A robot's head turns on this upright shaft, and the head's cables pass through it. Heights are from the lower bearing's underside.

- Bearings: two 25 × 37 × 7 mm, at 0 to 7 and 29 to 36, inner rings 28.8 mm outside; a 25 × 1.2 circlip goes below.
- Four cables, 3 to 5 mm thick, with a rubber bush at the top for a 16 mm hole.
- Slip clutch: 68 mm across, 36 mm bore, stands at 46, held by four M4 screws on a 46 mm circle. It passes 3 N m.
- Fixed screw heads at 27 mm radius reach up to 39; an M4 screw hanging from the shaft must meet them as end stops.
- Head yoke: underside at 118, 20 mm centre hole, four M4 screws on a 28 mm circle.
- Worst push: 100 N across, at 219.
- 200 a year.

Everything here is round about one axis, so the shaft is turned from aluminium in one piece, 124.5 mm long. That keeps bearing seats, clutch face and yoke seat true to each other.

The cables and their bush set the 16 mm bore. At the upper bearing the push gives 100 × 187 = 18.7 N m. The 25 mm seat with that bore has 1,280 mm³, so the stress is 15 MPa and steel is not needed. Between the bearings the shaft is relieved by 0.2 mm, so the upper ring is pressed only over the two short seats.

The clutch stands on a 68 mm flange, 5.5 mm thick. Its underside is at 40.5, which clears the fixed heads by 1.5 mm. A threaded hole in it takes the stop screw, whose head hangs low enough to meet them.

Above the flange the neck is 35.95 mm thick, to centre the clutch and leave metal for the yoke's M4 threads, 11 mm deep. A 19.8 mm spigot centres the yoke.

The model, in build123d:

```python
"""Pan spindle. Here z is the height over the robot's floor: the lower bearing's underside is at z = 1182."""

import math
from build123d import *

PITCH = {3: 0.5, 4: 0.7, 5: 0.8, 6: 1, 8: 1.25, 10: 1.5}
LEAD_IN = 0.5
SLIP = 0.05
JOURNAL = 0.005
RELIEF = 0.2
BEAM_Z = 1215
HUB_BORE = 36
HUB_PCD = 46
CLUTCH_D = 68
SERVO_RISE = 13
PAN_BEARING = (25, 28.8, 37, 7)  # 6805
PAN_HOUSING_Z = (1182, 1218)
PAN_SCREW_R = 27
SPINDLE_BORE = 16
SPINDLE_SPIGOT = 20
SPIGOT_H = 2.5
YOKE_PCD = 28
YOKE_THREAD = 11
YOKE_Z = 1300
PAN_GEAR_Z, SPINDLE_FLANGE_T = BEAM_Z + SERVO_RISE, 5.5
sin, cos, tan = (lambda degrees, f=f: f(math.radians(degrees)) for f in (math.sin, math.cos, math.tan))


def polar(radius, angle):
    return radius * cos(angle), radius * sin(angle)


def bolt_circle(diameter):
    return [polar(diameter / 2, angle) for angle in (45, 135, 225, 315)]


def grown(pair, by):
    return pair[0] - by, pair[1] + by


def outline(*points, ease=fillet):
    """A polygon through (x, y) or (x, y, radius of that corner)."""
    with BuildSketch(mode=Mode.PRIVATE) as shape:
        Polygon(*(p[:2] for p in points), align=None)
        for x, y, size in (p for p in points if len(p) > 2):
            ease(shape.vertices().sort_by_distance((x, y, 0))[0], size)
    face = shape.sketch.face()
    return face if face.normal_at().Z > 0 else -face


def turned(*points):
    """A solid of revolution about z through (radius, z) or (radius, z, chamfer)."""
    return Solid.revolve(Plane.XZ * outline(*points, ease=chamfer), 360, Axis.Z)


def holes(places, diameter, plane=Plane.XY, depth=None):
    """Drills for plain holes at places on a plane: right through, or to a depth under it."""
    return [plane * Pos(x, y, -(depth or 2000)) * Solid.make_cylinder(diameter / 2, depth or 4000) for x, y in places]


def tapped(places, size, depth, plane=Plane.XY):
    """Blind threads at places on a plane, with the tap drill's run-out under them."""
    core, end = (size - PITCH[size]) / 2, depth + 2 * PITCH[size]
    hole = turned((0, 0), (size / 2, 0), (size / 2, -depth), (core, -depth), (core, -end), (0, -end - core * tan(31)))
    return [plane * Pos(x, y) * hole for x, y in places]


def journal(bearing, z):
    """A shaft's outline through both bearings of a housing, relieved between them."""
    r, (low, high) = (bearing[0] + JOURNAL) / 2, grown(z, -bearing[3])
    return (r, low), (r - RELIEF, low + 1), (r - RELIEF, high - 1), (r, high), (r, z[1])


PAN_STOP = (0, -PAN_SCREW_R)

bore, seat, shoulder, neck, (low, high) = SPINDLE_BORE / 2, (PAN_BEARING[0] + JOURNAL) / 2, PAN_BEARING[1] / 2 - 0.4, (HUB_BORE - SLIP) / 2, PAN_HOUSING_Z
groove, spigot = 11.95, (SPINDLE_SPIGOT - 0.2) / 2  # groove for DIN 471 25 x 1.2
with BuildPart() as spindle:
    add(turned((bore, low - 4, 1), (seat, low - 4, LEAD_IN), (seat, low - 1.2), (groove, low - 1.2), (groove, low + 0.1), (seat, low + 0.1), *journal(PAN_BEARING, PAN_HOUSING_Z),
               (shoulder, high), (shoulder, PAN_GEAR_Z - SPINDLE_FLANGE_T), (CLUTCH_D / 2, PAN_GEAR_Z - SPINDLE_FLANGE_T), (CLUTCH_D / 2, PAN_GEAR_Z), (neck, PAN_GEAR_Z), (neck, YOKE_Z, LEAD_IN),
               (spigot, YOKE_Z), (spigot, YOKE_Z + SPIGOT_H, LEAD_IN), (bore, YOKE_Z + SPIGOT_H, 1)))
    add(holes([*bolt_circle(HUB_PCD), PAN_STOP], 4) + tapped(bolt_circle(YOKE_PCD), 4, YOKE_THREAD, Plane.XY.offset(YOKE_Z)), mode=Mode.SUBTRACT)

result = spindle.part
```
